The back wall of an oven cabinet has its outer face at y 399. Through it the insulated chamber is fitted, and mains, pump and gas are connected. Measure x right, seen from the front, y back and z up from the cabinet's lower left front corner.

- Fits between floor (z 1.5) and roof (z 479, R4 side corners), right wall (x 659) and left panel (x 1). The floor's side edges turn up as far as z 21, at x 0 to 1.5 and 657.5 to 659.
- The chamber slides in level: x 207 to 615, z 19.5 to 452.
- Removable cover: M4 screws at x 186 and 636, z 48, 238 and 428. Left panel: M4 at x 12, z 60, 240 and 420.
- Snap-in inlet, 27.5 x 32, at x 75, z 55.
- Two M20 fittings, 18 across flats, at x 48, z 180 and 235; they mustn't turn.
- Thermal cut-out at x 95, z 247.5: M4 screws 14 either side, 6 mm spindle, 4 mm button 12 above.
- Warm air leaves the electrical bay, x 0 to 150.
- 1,000 a year.

Most of this wall is a hole. The chamber needs 408 x 433 mm, so I open 430 x 448 with R5. Its sill at z 14 lies 5.5 mm below the chamber's underside, which can therefore slide straight in.

The wall is 1 mm DC01, punched on a turret press and folded. One set-up then makes the holes and forms the six louvres, with no press tool of its own for 1,000 a year. The louvres are hooded and open downward. Flanges 24 mm deep on all four sides stiffen what remains round the opening, and all but the left one are welded to the cabinet.

A 1 mm sheet holds little more than one turn of an M4 thread, so nine 5.4 mm holes take clinch nuts for cover and panel. The holes for the M20 fittings are 20.4 mm with flats 18.4 mm apart, which stop the fittings turning while their nuts are tightened. The cut-out's spindle and button get 10 and 5.4 mm holes, so neither rubs.

The model, in build123d:

```python
"""Rear frame."""

from build123d import *

SKIN, PLATE, BEND_R = 1, 1.5, 1  # the two steel sheets and their inner bend radius
CLEAR = {3: 3.4, 4: 4.5, 5: 5.5, 6: 6.6, 8: 9}  # clearance holes
CLINCH = {3: (4.2, 6.3, 1.5), 4: (5.4, 7.9, 2), 6: (8.7, 11, 4)}  # hole, body, high
BULKHEAD = 20
BULKHEAD_FLATS = 18
BULKHEAD_HOLE = 20.4
WIDTH, DEPTH, HEIGHT, ROOF_R = 660, 400, 480, 4  # ROOF_R: the blend from the roof into each side
STRIP = 21
SEAM = 0.5
FLANGE = 24
REAR_Y = DEPTH - SKIN  # outer face of the rear frame
PANEL_SCREWS = [(12, HEIGHT / 2 + z) for z in (-180, 0, 180)]
HATCH_W = 430
HATCH_H = 448
HATCH_R = 5
LOUVRE_L, LOUVRE_W, LOUVRE_H, LOUVRE_PITCH = 60, 10, 4, 20
COLUMN_X = 83  # middle of the louvres
VALVE_AT = (COLUMN_X - 35, 353.5)
DOOR_W = 498
DOOR_H = 476
AXIS_X, AXIS_Z = WIDTH - DOOR_W / 2, DOOR_H / 2
POCKET_Z = 9.5
PUMP_PORT_AT = (VALVE_AT[0], 180)
VENT_AT = (VALVE_AT[0], 235)
INLET_AT = (75, 55)
INLET_CUT = (27.5, 32)
CUTOUT_AT = (95, AXIS_Z + POCKET_Z)
CUTOUT_SCREWS = [(-14, 0), (14, 0)]
CUTOUT_HOLE = 10
RESET_AT = (0, 12)
RESET_HOLE = 5.4
COVER_SCREWS = [(AXIS_X + s * (HATCH_W / 2 + 10), AXIS_Z + z) for s in (-1, 1) for z in (-190, 0, 190)]
BAY_LOUVRES = [(COLUMN_X, z + k * LOUVRE_PITCH) for z in (135, 315) for k in (-1, 0, 1)]
X, Y, Z = (1, 0, 0), (0, 1, 0), (0, 0, 1)
CUT, MIDDLE = Mode.SUBTRACT, [(0, 0)]


def prism(sketch, axis, start, end, mode=Mode.ADD):
    plane = {X: Plane.YZ.offset(start), Y: Plane.XZ.offset(-start), Z: Plane.XY.offset(start)}[axis]
    extrude(plane * sketch, amount=end - start, dir=axis, mode=mode)


def rounds(axis, start, end, d, places=MIDDLE, mode=Mode.ADD):
    with BuildSketch() as sketch:
        with Locations(*places):
            Circle(d / 2)
    prism(sketch.sketch, axis, start, end, mode)


def holes(axis, start, end, d, places=MIDDLE):
    rounds(axis, start, end, d, places, CUT)


def pads(axis, start, end, w, h, r=0, places=MIDDLE, mode=Mode.ADD):
    with BuildSketch() as sketch:
        with Locations(*places):
            RectangleRounded(w, h, r) if r else Rectangle(w, h)
    prism(sketch.sketch, axis, start, end, mode)


def windows(axis, start, end, w, h, r=0, places=MIDDLE):
    pads(axis, start, end, w, h, r, places, CUT)


def fold(axis, start, end, t, *corners, r=BEND_R):
    """Bent sheet. The corners lie on one face, with the metal on their left; a third value is that bend's own inner radius."""
    face = [Vector(c[:2]) for c in corners]
    ways = [(b - a).normalized() for a, b in zip(face, face[1:])]
    lefts = [Vector(-w.Y, w.X) for w in ways]
    other = [p + (a + b) * (t / (1 + a.dot(b))) for p, a, b in zip(face, lefts[:1] + lefts, lefts + lefts[-1:])]
    with BuildSketch() as section:
        Polygon(*face, *other[::-1], align=None)
        for k in range(1, len(face) - 1):
            radius = corners[k][2] if len(corners[k]) > 2 else r
            inner, outer = (other[k], face[k]) if ways[k - 1].cross(ways[k]).Z > 0 else (face[k], other[k])
            fillet(section.vertices().sort_by_distance(inner)[0], radius)
            fillet(section.vertices().sort_by_distance(outer)[0], radius + t)
    prism(section.sketch, axis, start, end)


def louvres(y, t, places):
    """Hoods, open downward, on a sheet whose outer face at y looks to the rear."""
    with BuildPart() as hood:
        with BuildSketch(Plane.YZ):
            Polygon((0, -LOUVRE_W / 2), (LOUVRE_H, -LOUVRE_W / 2), (0, LOUVRE_W / 2), align=None)
        extrude(amount=LOUVRE_L / 2, both=True)
        with BuildSketch():
            Trapezoid(LOUVRE_L, LOUVRE_H, 45, align=(Align.CENTER, Align.MIN))
        extrude(amount=LOUVRE_W, both=True, mode=Mode.INTERSECT)
    for level, mode in ((y, Mode.ADD), (y - t, CUT)):
        with Locations(*[(x, level, z) for x, z in places]):
            add(hood.part, mode=mode)


def shifted(places, by):
    return [(u + by[0], v + by[1]) for u, v in places]


def bulkhead_holes(start, end, places):
    """Two flats keep the fitting from turning."""
    with BuildSketch() as sketch:
        with Locations(*places):
            Circle(BULKHEAD_HOLE / 2)
            with GridLocations(BULKHEAD_FLATS + BULKHEAD_HOLE, 0, 2, 1):
                Rectangle(BULKHEAD, BULKHEAD, mode=CUT)
    prism(sketch.sketch, Y, start, end, CUT)


top, right, edge, inner = HEIGHT - SKIN, WIDTH - SKIN, REAR_Y - FLANGE, REAR_Y - SKIN
with BuildPart() as frame:
    fold(X, ROOF_R, WIDTH - ROOF_R, SKIN, (edge, PLATE), (REAR_Y, PLATE), (REAR_Y, top), (edge, top))
    fold(Z, STRIP + SEAM, HEIGHT - STRIP - SEAM, SKIN, (right, edge), (right, REAR_Y), (SKIN, REAR_Y), (SKIN, edge))
    windows(Y, inner, REAR_Y, HATCH_W, HATCH_H, HATCH_R, [(AXIS_X, AXIS_Z)])
    windows(Y, inner, REAR_Y, *INLET_CUT, 1, [INLET_AT])
    bulkhead_holes(inner, REAR_Y, [PUMP_PORT_AT, VENT_AT])
    holes(Y, inner, REAR_Y, CLINCH[4][0], COVER_SCREWS + PANEL_SCREWS)
    for d, places in ((CLEAR[4], CUTOUT_SCREWS), (CUTOUT_HOLE, MIDDLE), (RESET_HOLE, [RESET_AT])):
        holes(Y, inner, REAR_Y, d, shifted(places, CUTOUT_AT))
    louvres(REAR_Y, SKIN, BAY_LOUVRES)

result = frame.part
```
